Joins a glue valve's carrying rod to the lower end of a turning spindle. Datum: spindle axis and end face; z up, y toward the rod.

- Spindle: 20 mm ground, hollow. A 4.1 mm hole in its wall on the +x side, at z = 5, gives access to a sliding plug inside that has to be locked.
- Rod: 20 mm ground, along x, at y = 40, z = 17.5. The fitter slides it to set the valve, then locks it.
- The valve's mounting plate hangs from the rod on the -x side, between y = 16.5 and 35. At its closest its edge runs from x = -17.5 at z = 15 to x = -10.6 at z = 0.
- Tubes: three, 4 mm, leave the spindle through its wall on the +y side, nowhere lower than z = 35.8, and run over and round the clamp to the valve.
- Torque about the spindle: 3.6 N m at peak. The valve weighs about 1 kg and hangs 40 mm to the side of the rod.
- Either joint must release without the other. 300 a year.

Two round bars cross at right angles and each must release alone, so this is one block with two split bores. It is milled from 6061, 35 x 35 x 84 mm, and both 20 mm bores are made before the slits are sawn.

Each end has a 3 mm slit and two M4 pinch screws. At 2 kN a screw, the spindle joint holds 2 x 0.1 x 4000 N x 10 mm = 8 N m, against 3.6 needed. The rod has to resist only 10 N x 40 mm = 0.4 N m of valve weight. The screw heads are sunk 5 mm so that nothing catches the tubes.

An M4 set screw in the side, 5 mm above the lower face, goes through the spindle's wall and locks the plug. It also keys the clamp to the spindle.

A pocket 17 mm deep in the underside, reaching in to x = -9.5, lets the valve's plate swing under the rod with about 1 mm to spare.

CAD program (CadQuery, mm):

```python
"""Cross clamp. The origin is on the spindle's axis at the block's mid height, 17.5 above the spindle's end face."""

import cadquery as cq

CLEARANCE = 4.5
COUNTERBORE = 7.8
LEAD_IN = 0.4

SPINDLE_D = 20
CLAMP_W, CLAMP_Y, SLIT, ROD_Y = 35, (-22, 62), 3, 40
PINCH_D, PINCH_GRIP, PINCH_SUNK = 4, 14, 6
ROD_D = 20
POINTER_D, POINTER_Z = 4, 5 - CLAMP_W / 2  # through the spindle's wall, so it keys the clamp too
CLAMP_RELIEF, CLAMP_RELIEF_Z = ((-CLAMP_W, -9.5), (12.5, 39), 3.2), -0.5  # x, y, radius: room for the valve's mounting plate at its closest

half = CLAMP_W / 2

part = (
    cq.Workplane("XY")
    .box(CLAMP_W, CLAMP_Y[1] - CLAMP_Y[0], CLAMP_W)
    .translate((0, sum(CLAMP_Y) / 2, 0))
    .edges("|Z")
    .fillet(1)
)

# Fitting bores with their lead-ins
part = part.faces(">Z").workplane(origin=(0, 0, 0)).hole(SPINDLE_D)
part = part.faces(">Z").edges(cq.selectors.RadiusNthSelector(-1)).chamfer(LEAD_IN)
part = part.faces(">X").workplane(origin=(0, ROD_Y, 0)).hole(ROD_D)
part = part.faces(">X").edges("%CIRCLE").chamfer(LEAD_IN)

# Slits
part = part.cut(
    cq.Workplane("XY")
    .box(SLIT, -CLAMP_Y[0], CLAMP_W)
    .translate((0, CLAMP_Y[0] / 2, 0))
)
part = part.cut(
    cq.Workplane("XY")
    .box(CLAMP_W, CLAMP_Y[1] - ROD_Y, SLIT)
    .translate((0, (ROD_Y + CLAMP_Y[1]) / 2, 0))
)

# Relief
xs, ys, radius = CLAMP_RELIEF
part = part.cut(
    cq.Workplane("XY", origin=(sum(xs) / 2, sum(ys) / 2, -half))
    .rect(xs[1] - xs[0], ys[1] - ys[0])
    .extrude(half + CLAMP_RELIEF_Z)
    .edges("|Z")
    .fillet(radius)
)

# Pointer's thread
part = part.cut(
    cq.Workplane("YZ", origin=(0, 0, POINTER_Z)).circle(POINTER_D / 2).extrude(half)
)

# Pinch screws: clearance holes through the grip, counterbores for the heads, and threads
spindle_pinch = cq.Workplane("YZ", origin=(-SLIT / 2, CLAMP_Y[0] + 6, 0))
spindle_points = [(0, -9), (0, 9)]
part = (
    part
    .cut(spindle_pinch.pushPoints(spindle_points).circle(CLEARANCE / 2).extrude(PINCH_GRIP))
    .cut(
        spindle_pinch.workplane(offset=PINCH_GRIP)
        .pushPoints(spindle_points)
        .circle(COUNTERBORE / 2)
        .extrude(PINCH_SUNK)
    )
    .cut(spindle_pinch.pushPoints(spindle_points).circle(PINCH_D / 2).extrude(-half))
)

rod_pinch = cq.Workplane("XY", origin=(0, CLAMP_Y[1] - 6, SLIT / 2))
rod_points = [(-9, 0), (9, 0)]
part = (
    part
    .cut(rod_pinch.pushPoints(rod_points).circle(CLEARANCE / 2).extrude(-PINCH_GRIP))
    .cut(
        rod_pinch.workplane(offset=-PINCH_GRIP)
        .pushPoints(rod_points)
        .circle(COUNTERBORE / 2)
        .extrude(-PINCH_SUNK)
    )
    .cut(rod_pinch.pushPoints(rod_points).circle(PINCH_D / 2).extrude(half))
)

result = part
```
